Eight cylinders drop into a block from above, and something must hold them down; 100 heads a year.

Datum: centre of the block's top, which is 82 x 19 mm with round ends; y along the row.

- Cylinders: on x = 0 at 9 mm pitch, flush with the block. Each pushes up with 15 N at most, when a tip is pressed on. A 3.5 mm plunger runs through each and mustn't be touched.
- Wave springs: one in each cylinder's top, round the plunger, 5.8 mm outside and 4.6 mm inside. It holds down the seal's gland and bears on this piece with 6 N, which the 15 N include.
- Fixing points: M2.5 pillars at (±5.8, ±27), M2.5 screws at (±5.8, 0).
- 3 mm pins pass through at (5.8, 9) and (-5.8, -9).
- Stripper bolts at (5.8, 18) and (-5.8, -18): their 5 mm heads sink level with this piece's top.
- The plungers' carrier lands on this piece at the end of its stroke, with up to 140 N. Screw heads 4.8 mm across and 1.4 mm high stand out below it at (-5.8, 18) and (5.8, -18).

Flat, thin and full of holes: I laser-cut it from 1.9 mm stainless 304 to the block's own outline and leave it unbent. The thickness exceeds the 1.4 mm screw heads, so the carrier lands on the plate and the heads stay 0.5 mm off the block.

Bolt heads and screw heads go into four notches, 5.4 mm wide and open at the edge. Between two notches the plate is only 6.2 mm wide. With 15 N on each channel, and each half taken as a beam between pillars and middle screws, the bending there is 90 N·mm: 90 / (6.2 x 1.9² / 6) = 24 MPa, far below yield.

The plunger holes are 4.1 mm, 0.3 mm clear all round. Screw holes of 2.7 mm and pin holes of 3.3 mm leave the location to the pins and the block; this plate only clamps.

The part in CadQuery (millimetres):

```python
"""Seal plate. Holds down the cylinders and the glands' springs. It floats 0.1 on its screws and stands 0.3 off the plungers. The block's top lies at z = -161.9."""

import math
import cadquery as cq

DATUM_D = 3  # the two pins that pass through


def grid(xs, ys):
    return [(x, y) for x in xs for y in ys]


def both(half, middle=0):
    return (middle - half, middle + half)


def row(count, pitch, middle=0):
    return [middle + (k - (count - 1) / 2) * pitch for k in range(count)]


WELL = 9
YOKE_Z = (-120, -114)
CHANNELS, TIE_L, SEAL_T = row(8, WELL), 40, 1.9
SEAL_TOP = YOKE_Z[0] - TIE_L
SPRING_BORE = 5.4
BLOCK_X = 9.5
BLOCK_TOP = SEAL_TOP - SEAL_T
TIE_X = 5.8
TIES, EJECTORS = grid(both(TIE_X), both(3 * WELL)), [(TIE_X, 2 * WELL), (-TIE_X, -2 * WELL)]
HEAD_PINS = [(TIE_X, WELL), (-TIE_X, -WELL)]
PLUNGER_D = 3.5
SEAL_SCREWS = grid(both(TIE_X), [0])
KEEPER_SCREWS = [(-x, y) for x, y in EJECTORS]

# notches for the ejector's bolts and the keeper's screws
notches = (
    cq.Workplane("XY", origin=(0, 0, BLOCK_TOP))
    .pushPoints([(x + math.copysign(6 - SPRING_BORE / 2, x), y) for x, y in EJECTORS + KEEPER_SCREWS])
    .rect(12, SPRING_BORE)
    .extrude(SEAL_T)
    .edges("|Z")
    .fillet(2.5)
)

result = (
    cq.Workplane("XY", origin=(0, 0, BLOCK_TOP))
    # The head's plan: round ends about the outer channels.
    .slot2D(CHANNELS[-1] - CHANNELS[0] + 2 * BLOCK_X, 2 * BLOCK_X, 90)
    .extrude(SEAL_T)
    .cut(notches)
    .faces(">Z")
    .workplane(origin=(0, 0, SEAL_TOP))
    .pushPoints(grid([0], CHANNELS))
    .hole(PLUNGER_D + 0.6)
    .pushPoints(TIES + SEAL_SCREWS)
    .hole(2.7)
    .pushPoints(HEAD_PINS)
    .hole(DATUM_D + 0.3)
)
```
